- Closes the service window in a robot's arm housing, while one cable branch passes through it.
- Datum: the window's centre, on a flat milled pad of 150 × 84 mm. The opening is about 114 × 68 mm.
- Four M5 threads at 66 mm to each side and 24 mm up and down.
- A 3 mm O-ring lies in the pad; its centre line is a rounded oblong of 120 × 75 mm.
- The branch, 7 mm thick, passes 38 mm toward the elbow and 15 mm below centre. It is already laid and plugged in when the cover goes on.
- A bought split grommet for a 32 mm hole in 3 mm sheet, with a tongue 12 mm wide, closes round it.
- Hose-down water outside. 1,500 a year.

With the branch already plugged in, a plain hole is no use. The cover has a 32 mm eye that opens to the lower edge through a 12 mm neck, so it slides over the 7 mm branch. The grommet then fills the eye, and its tongue fills the neck.

The plate is 148 × 82 mm, which covers the O-ring except at the neck and stays inside the pad. The grommet sets its thickness, 3 mm. It is 5052 sheet, light and slow to corrode, laser cut flat with four 5.5 mm holes and painted. No bend or milling is needed.

Two places are weak. Where the neck crosses the O-ring, the ring bears on the grommet's rubber instead of metal. And with screws only near the corners, 132 mm apart, the long edges can bow under the ring's pressure. Both need a hose test on the first covers.

CAD program (build123d, mm):

```python
"""Window cover. The window's centre lies at x = 128, y = -150; x runs away from the elbow, y downward, and z outward from the pad, which is z = 0."""

import math
from collections import namedtuple
from build123d import *

CUT = Mode.SUBTRACT
ARC = "arc"
ELBOW_UP = 150


def facing(normal, origin=(0, 0, 0)):
    """The plane that looks along a named axis. Its x is the piece's X, or Y on the two planes that look along X."""
    z = Vector(*(int(normal[0] + "1") * (normal[1] == a) for a in "XYZ"))
    return Plane(origin, x_dir=(0, 1, 0) if normal[1] == "X" else (1, 0, 0), z_dir=z)


UP, DOWN, LEFT, RIGHT, FRONT, BACK = map(facing, ("+Z", "-Z", "+Y", "-Y", "+X", "-X"))


def polar(r, angle):
    return r * math.cos(math.radians(angle)), r * math.sin(math.radians(angle))


def grid(xs, ys):
    return [(x, y) for x in xs for y in ys]


def bowed(points):
    spans = zip(points, points[1:] + points[:1], points[2:] + points[:2])
    return Wire([Edge.make_three_point_arc(a[:2], b[:2], c[:2]) if ARC in b else Edge.make_line(a[:2], b[:2]) for a, b, c in spans if ARC not in a])


def outline(points):
    """A flat face through the points; a point (x, y, radius) is rounded, and (x, y, ARC) lies on an arc between its neighbours."""
    face = Face(bowed(points) if any(ARC in p for p in points) else Wire.make_polygon([p[:2] for p in points]))
    for x, y, radius in (p for p in points if len(p) == 3 and ARC not in p):
        face = face.fillet_2d(radius, [face.vertices().sort_by_distance((x, y, 0))[0]])
    return face if face.normal_at().Z > 0 else -face


def rod(d, z0, z1, plane=UP, at=((0, 0),), mode=Mode.ADD):
    with Locations(*(plane.location * Pos(x, y, (z0 + z1) / 2) for x, y in at)):
        Cylinder(d / 2, abs(z1 - z0), mode=mode)


def slab(points, z0, z1, plane=UP, mode=Mode.ADD):
    extrude(plane.offset(z0) * outline(points), z1 - z0, dir=plane.z_dir, mode=mode)


def oblong(x0, x1, y0, y1, radius):
    return [(x0, y0, radius), (x1, y0, radius), (x1, y1, radius), (x0, y1, radius)]


WINDOW_X = 128
WINDOW_SCREWS = grid((WINDOW_X - 66, WINDOW_X + 66), (-ELBOW_UP - 24, -ELBOW_UP + 24))
Flat = namedtuple("Flat", "t outline holes windows", defaults=((),))
GROMMET_AT = (WINDOW_X - 38, 15 - ELBOW_UP)
WINDOW_EDGE, GROMMET_D, KEYHOLE_NECK = 41 - ELBOW_UP, 32, 22  # the neck's half angle
KEYHOLE_EYE = [(GROMMET_AT[0] + x, GROMMET_AT[1] + y, *[ARC] * (k % 2)) for k, (x, y) in enumerate(polar(GROMMET_D / 2, a) for a in (90 - KEYHOLE_NECK, 0, -90, 180, 90 + KEYHOLE_NECK))]
KEYHOLE = [(KEYHOLE_EYE[0][0], WINDOW_EDGE), *KEYHOLE_EYE, (KEYHOLE_EYE[-1][0], WINDOW_EDGE)]
WINDOW_RIM = oblong(WINDOW_X - 74, WINDOW_X + 74, -ELBOW_UP - 41, WINDOW_EDGE, 9)
WINDOW_COVER = Flat(3, [*WINDOW_RIM[:3], *KEYHOLE, WINDOW_RIM[3]], {5.5: WINDOW_SCREWS})
f = WINDOW_COVER

with BuildPart() as part:
    slab(f.outline, 0, f.t)
    for d, points in f.holes.items():
        rod(d, 0, f.t, at=points, mode=CUT)
    for window in f.windows:
        slab(window, 0, f.t, mode=CUT)

result = part.part
```
